- Closes the rear of a drone's fixed fin, just ahead of the rudder, so that the fin's two skins form a box.
- Datum: on the hinge axis, at the lower face of the fin rib where the web starts; distances run down the axis.
- Free length: 217, from that rib to the seam of the fin's foot.
- Fin's outer faces: the flat one 10 from the axis; the curved one about 9.6 at 0, 9.8 at 32, 9.9 at 62, 9.1 at 182 and 8.7 at 217. Skins are 1.2 thick.
- Hinge shanks, 4.4 diameter, cross the web square at 9 and 210. Blocks bonded to its front and to the flat skin hold them.
- The rear face must stay 0.6 ahead of the axis.
- Hinge load: up to 65 N along the shank.
- Two fins per aircraft, 300 webs a year; one shape for both sides is preferred.

This is a narrow strip between two skins, with two holes. Plywood of 2 mm, laser-cut, is stiff enough over a height of only 16 to 17 mm and bonds well to skins and hinge blocks.

The strip is 216.4 mm long and has 0.3 mm of play at each end, so it drops in after the ribs. One long edge is straight, for the flat skin. The other follows the curved skin through seven points; a single straight line would leave an uneven glue gap, as the fin is deepest about 50 mm below the upper hinge. Both edges stay about 0.1 mm off the skins for glue; the curved skin slopes, so there the gap opens to 0.3 mm at the web's front face.

The hinge holes are 4.6 mm, a little over the shanks. The blocks take the hinge load, so the thin plywood need not grip them. The web is flat and symmetrical through its thickness, so turned over it fits the other fin.

CAD program (CadQuery, mm):

```python
"""Rudder web. X runs down the hinge axis, Y aft and Z toward the curved skin; the origin lies on the axis, 62 below the brief's datum."""

import math
import cadquery as cq

BOND = 0.1  # glue line
FIT = 0.3  # play at each end of the web
RIB = 2  # plywood ribs
SKIN = 1.2
LINING = SKIN + BOND  # ribs and fittings begin so far under the outer face
EDGE = 2 * SKIN + BOND  # trailing edges
HINGE_Z, HINGE_GAP = 10, 0.6  # hinge axes over the flat face; half of the gap
TAIL_Z = 327
RUDDER_Y = 1450
PAD_T = 5
# x, leading edge, chord, heights of crest, nose and tail edge
FIN = [(x, le, chord, top, HINGE_Z, HINGE_Z - EDGE / 2) for x, le, chord, top in [
    (-136, 1520, 36, 13), (-128, 1420, 132, 16), (-112, 1355, 192, 19), (-75, 1305, 230, 23),
    (-10, 1265, 255, 26), (80, 1285, 232, 26), (230, 1335, 175, 23), (290, 1365, 135, 21),
    (TAIL_Z - PAD_T, 1400, 72, 18)]]
RUDDER_SPAN = (50, 265)
FIN_SPAN = (-85, RUDDER_SPAN[1])  # of its shells, between the printed cap and foot
FIN_BLOCK = (-22, 46, 1296, 1426)
FIN_RIBS = (FIN_BLOCK[0] - RIB, FIN_BLOCK[1], 160)
HINGE_D = 4.4
HINGE_IN = 7


def between(a, b, x):
    """The row at x on the straight line from row a to row b."""
    f = (x - a[0]) / (b[0] - a[0])
    return [u + (v - u) * f for u, v in zip(a, b)]


def faired(rows, count):
    """Rows at even steps on fair curves through the given ones, which never overshoot them."""
    steps = [math.hypot(b[0] - a[0], b[1] - a[1]) for a, b in zip(rows, rows[1:])]
    rates = [[(v - u) / h for u, v in zip(a, b)] for a, b, h in zip(rows, rows[1:], steps)]
    slopes = [rates[0], *([2 * p * q / (p + q) if p * q > 0 else 0 for p, q in zip(a, b)] for a, b in zip(rates, rates[1:])), rates[-1]]
    out = []
    for i in range(count):
        s, k = i * sum(steps) / (count - 1), 0
        while k < len(steps) - 1 and s > steps[k]:
            s, k = s - steps[k], k + 1
        t, h = s / steps[k], steps[k]
        out.append([(1 + 2 * t) * (1 - t) ** 2 * a + t * (1 - t) ** 2 * h * p + t * t * (3 - 2 * t) * b + t * t * (t - 1) * h * q
                    for a, b, p, q in zip(rows[k], rows[k + 1], slopes[k], slopes[k + 1])])
    return out


FIN_FINE = faired(FIN, 300)


def fin_at(x):
    return next(between(a, b, x) for a, b in zip(FIN_FINE, FIN_FINE[1:]) if b[0] >= x - 1e-6)


def crest(row, y):
    """The point of the curved face at y: the NACA four-digit thickness form over a flat bottom."""
    x, le, chord, top, nose, tail = row
    u = (y - le) / chord
    form = 2.969 * math.sqrt(u) - 1.26 * u - 3.516 * u ** 2 + 2.843 * u ** 3 - 1.036 * u ** 4
    base = nose + (tail + EDGE - nose) * u
    return cq.Vector(x, y, base + (top - base) * form)


RUDDER_X = 110


def headroom(x, y):
    """Ceiling for what lies between the shells at x and y from the hinge, as a height over its axis."""
    row = fin_at(RUDDER_X + x)
    here, behind = (crest(row, RUDDER_Y + y + step) for step in (0, 0.1))
    return here.z - LINING / (behind - here).normalized().y - HINGE_Z


def make_hinge_web(x0, x1, hinges):
    """Closes the fixed surface ahead of the hinge, from x0 to x1 along it."""
    places = [x0 + (x1 - x0) * k / 6 for k in range(7)]
    roof = [(x, headroom(x, -HINGE_GAP)) for x in places]
    return (
        cq.Workplane("XZ")
        .workplane(offset=HINGE_GAP)
        .polyline([(x0, LINING - HINGE_Z), (x1, LINING - HINGE_Z), *roof[::-1]])
        .close()
        .pushPoints([(x, 0) for x in hinges])
        .circle(HINGE_D / 2 + BOND)
        .extrude(RIB)
    )


# The web's ends along the hinge, with play to the rib's face and the foot's seam
web_start = FIN_RIBS[1] + RIB - RUDDER_X + FIT
web_end = FIN_SPAN[1] - RUDDER_X - FIT
# The rudder has a hinge at each end
hinges = (RUDDER_SPAN[0] - RUDDER_X + HINGE_IN, RUDDER_SPAN[1] - RUDDER_X - HINGE_IN)

result = make_hinge_web(web_start, web_end, hinges)
```
